- Driven wheel of the fast stage in a vehicle's wheel drive; runs in oil at about 450 rpm, both ways.
- Datum: the shaft's shoulder, with the seat below it.
- Shaft seat: 24.04 mm, 20 long. Its key is 8 wide and 16 long, stands 3 out, and has its middle 9.5 below the shoulder.
- Mating pinion: 17 teeth, module 1.5, 20° pressure angle, 15° left-hand helix, 20 wide, centred 9 below the shoulder, on an axis 100.94 away.
- Peak torque at the pinion is 20 N m, from the brake on its shaft (the motor gives 14.4), so 133 N m here.
- Free space: 93 radius; a plate 20 below the shoulder and another shaft's end 3 above it.
- 800 a year.

The centres fix the tooth count: (17 + z) x 1.5 / 2 / cos 15° = 100.94 gives 113 teeth and 178.5 mm over the tips. As 113 is prime, every pinion tooth meets every gap, and wear spreads evenly.

The pinion pushes with 20 / 0.0132 = 1.52 kN. On an 18 mm face that is 1,520 / (18 x 1.5) x 3, about 170 MPa at the tooth root, modest for case-hardened 16MnCr5. The pinion is 2 mm wider, so the whole face stays in mesh when a shaft shifts a little.

The gear is turned, broached, hobbed and hardened, and its bore is then ground to 24 mm. Pressed on with 0.04 mm of interference, it grips the shaft by friction; the key backs that up.

It is a plain disc, since there is no depth for a hub. Eight 25 mm holes on a 52 mm radius take out 0.55 kg.

The model, in FreeCAD:

```python
"""First gear, about z. Its upper face, at z = 32, meets the shaft's shoulder."""

import math
import FreeCAD as App
import Part
from FreeCAD import Vector

HELIX, BACKLASH = 15, 0.1
FAST_MODULE = 1.5
FAST_TEETH = 113
FAST_Z = 23
FAST_W = 18
FAST_BORE = 24
FAST_FACE = FAST_Z + FAST_W / 2
KEY_WIDTH, KEY_HEIGHT, KEY_DEEP = 8, 7, 4
GEAR_HOLES, GEAR_HOLE_R, GEAR_HOLE_D = 8, 52, 25  # lighten the gear


def polar(r, angle, z=0):
    return Vector(r * math.cos(math.radians(angle)), r * math.sin(math.radians(angle)), z)


def helical_teeth(module, teeth, middle, width):
    """A toothed cylinder, 20 degrees pressure angle; half way up, a tooth points along +x."""
    beta, normal = math.radians(HELIX), math.radians(20)
    pitch, alpha = module * teeth / math.cos(beta) / 2, math.atan(math.tan(normal) / math.cos(beta))
    base, tip, root = pitch * math.cos(alpha), pitch + module, pitch - module * 1.25
    thick = (math.pi / 2 - BACKLASH / module) / teeth + math.tan(alpha) - alpha

    def half(r):  # half the tooth's angle at that radius
        roll = math.acos(min(base / r, 1))
        return math.degrees(thick - math.tan(roll) + roll)

    def spline(points):
        curve = Part.BSplineCurve()
        curve.interpolate(points)
        return curve.toShape()

    form, step, twist = root + 0.3 * module, 360 / teeth, math.degrees(width * math.tan(beta) / pitch)
    flank = [(root, min(half(form) + math.degrees(0.25 * module / root), 0.48 * step))]
    flank += [(r, half(r)) for r in (form + (tip - form) * f for f in (0, 0.12, 0.3, 0.6, 1))]
    edges = []
    for k in range(teeth):
        at = k * step - twist / 2
        rise, fall = ([polar(r, at + way * a) for r, a in flank] for way in (-1, 1))
        edges += [
            spline(rise),
            Part.Arc(rise[-1], polar(tip, at), fall[-1]).toShape(),
            spline(fall[::-1]),
            Part.LineSegment(fall[0], polar(root, at + step - flank[0][1])).toShape(),
        ]

    # a straight sweep, turned by a helix
    spine = Part.Wire(Part.makeLine(Vector(0, 0, 0), Vector(0, 0, width)))
    helix = Part.Wire(Part.makeHelix(width * 360 / twist, width, pitch))
    sweep = Part.BRepOffsetAPI.MakePipeShell(spine)
    sweep.setAuxiliarySpine(helix, False, 0)
    sweep.add(Part.Wire(edges))
    sweep.build()
    sweep.makeSolid()
    return sweep.shape().translated(Vector(0, 0, middle - width / 2))


def gear_bore(r, low, high, first, last):
    """The bore with its chamfers, first at the low end and last at the high end."""
    points = [(0, low), (r + first, low), (r, low + first), (r, high - last), (r + last, high), (0, high), (0, low)]
    profile = Part.Face(Part.makePolygon([Vector(x, 0, z) for x, z in points]))
    return profile.revolve(Vector(0, 0, 0), Vector(0, 0, 1), 360)


low = FAST_FACE - FAST_W
gear = helical_teeth(FAST_MODULE, FAST_TEETH, FAST_Z, FAST_W)
gear = gear.cut(gear_bore(FAST_BORE / 2, low, FAST_FACE, 0.5, 0.8))

for k in range(GEAR_HOLES):
    place = polar(GEAR_HOLE_R, (k + 0.5) * 360 / GEAR_HOLES, low)
    gear = gear.cut(Part.makeCylinder(GEAR_HOLE_D / 2, FAST_W, place))

keyway_top = FAST_BORE / 2 - KEY_DEEP + KEY_HEIGHT + 0.3
gear = gear.cut(Part.makeBox(keyway_top, KEY_WIDTH, FAST_W, Vector(0, -KEY_WIDTH / 2, low)))

result = gear
Part.show(result)
```
